- Plate from which two crossed gear shafts hang. People must see the gears through it from above.
- Datum: centre of the underside; X right, Y rear.
- Four posts at x, y = ±140: ends 9.97 in diameter, M5 thread on the axis; post and shim end 2.5 mm above the datum.
- Four brackets bear on the underside, centred 57 mm from the datum to the front, rear, left and right. Each has two 4 mm dowels 16 apart, standing up 13 mm, and two M4 screws 42 apart.
- Worst load: 330 N sideways and 40 N outward on a bracket, 53 mm below the underside. The bracket's bar is 52 mm wide and 10 deep.
- Gears turn 2 mm below the underside.
- Room above: 30 mm.
- Dry indoor use; 3 a year.

Seeing through the plate decides the material: cast acrylic sheet, which keeps its clear faces while only edges and holes are milled. It is 300 mm square and 15 mm thick.

Screw heads and washers sit in counterbores, 6.5 mm deep for M4 and 7.5 mm for M5. That leaves 8.5 mm of acrylic over the brackets and 5 mm over the posts. At worst a tipping bracket pulls one screw with 330 × 53 / 47 + 40 × 53 / 10 = 584 N, about 17 MPa under an 8 mm washer.

The dowel holes are 4.05 mm, a slip fit, because a pressed pin could crack the acrylic. The post sockets are 10.1 mm wide, so that four posts enter together. Sockets and dowel holes are cut in one set-up, since they square the shafts to the posts. There are four spare 3.4 mm holes.

CAD program (CadQuery, mm):

```python
"""Top. The origin is the centre of the upper face; the brief's datum, on the underside, is at z = -15."""

import cadquery as cq

CLEAR = {2: 2.4, 3: 3.4, 4: 4.5, 5: 5.5}
BREAK, FINE_BREAK = 0.5, 0.3  # edge breaks and lead-ins
BASE_W = 300
POST_PITCH = 280
SOCKET_DEEP = 2.5
TOP_SOCKET_D = 10.1
TOP_T, TOP_R = 15, 2
TOP_SINKS = {4: (8.5, 6.5), 5: (10, 7.5)}  # counterbores by thread: across, deep
SPARE_PITCH = 20
TOP_SPARE_AT, TOP_SPARE_LONG = (126, 21), 73
BRACKET_IN = 52
BRACKET_T = 10
BRACKET_SCREW_PITCH, BRACKET_DOWEL_PITCH = 42, 16
TOP_DOWEL_HOLE = 4.05
BRACKET_MID = BRACKET_IN + BRACKET_T / 2


def grid(along, across, centre=(0, 0)):
    """The four corners of a rectangle of holes."""
    return [(centre[0] + i * along / 2, centre[1] + j * across / 2) for i, j in ((-1, -1), (1, -1), (1, 1), (-1, 1))]


def round_the_centre(points):
    """Places at the front bracket, and the same at the right, rear and left ones."""
    return [p for x, y in points for p in ((x, y), (-y, x), (-x, -y), (y, -x))]


POSTS = grid(POST_PITCH, POST_PITCH)
TOP_SCREWS = round_the_centre([(s * BRACKET_SCREW_PITCH / 2, -BRACKET_MID) for s in (-1, 1)])
TOP_DOWELS = round_the_centre([(s * BRACKET_DOWEL_PITCH / 2, -BRACKET_MID) for s in (-1, 1)])
TOP_SPARES = grid(SPARE_PITCH, TOP_SPARE_LONG, TOP_SPARE_AT)


def post_socket(size):
    """The room of a post's socket that enters at z = 0."""
    return (
        cq.Workplane("XZ")
        .polyline(
            [
                (0, 0),
                (size / 2 + FINE_BREAK, 0),
                (size / 2, -FINE_BREAK),
                (size / 2, -SOCKET_DEEP),
                (0, -SOCKET_DEEP),
            ]
        )
        .close()
        .revolve(360, (0, 0, 0), (0, 1, 0))
    )


top = (
    cq.Workplane("XY")
    .rect(BASE_W, BASE_W)
    .extrude(-TOP_T)
    .edges("|Z")
    .fillet(TOP_R)
    .faces("|Z")
    .edges()
    .chamfer(BREAK)
)
for size, holes in ((5, POSTS), (4, TOP_SCREWS)):
    top = top.pushPoints(holes).cboreHole(CLEAR[size], *TOP_SINKS[size])
top = top.pushPoints(TOP_SPARES).hole(CLEAR[3])

# the underside
top = (
    top.faces("<Z")
    .workplane(origin=(0, 0, 0))
    .pushPoints(POSTS)
    .eachpoint(post_socket(TOP_SOCKET_D).val(), useLocalCoordinates=True, combine="cut")
    .pushPoints(TOP_DOWELS)
    .cskHole(TOP_DOWEL_HOLE, TOP_DOWEL_HOLE + 2 * FINE_BREAK, 90)
)

result = top
```
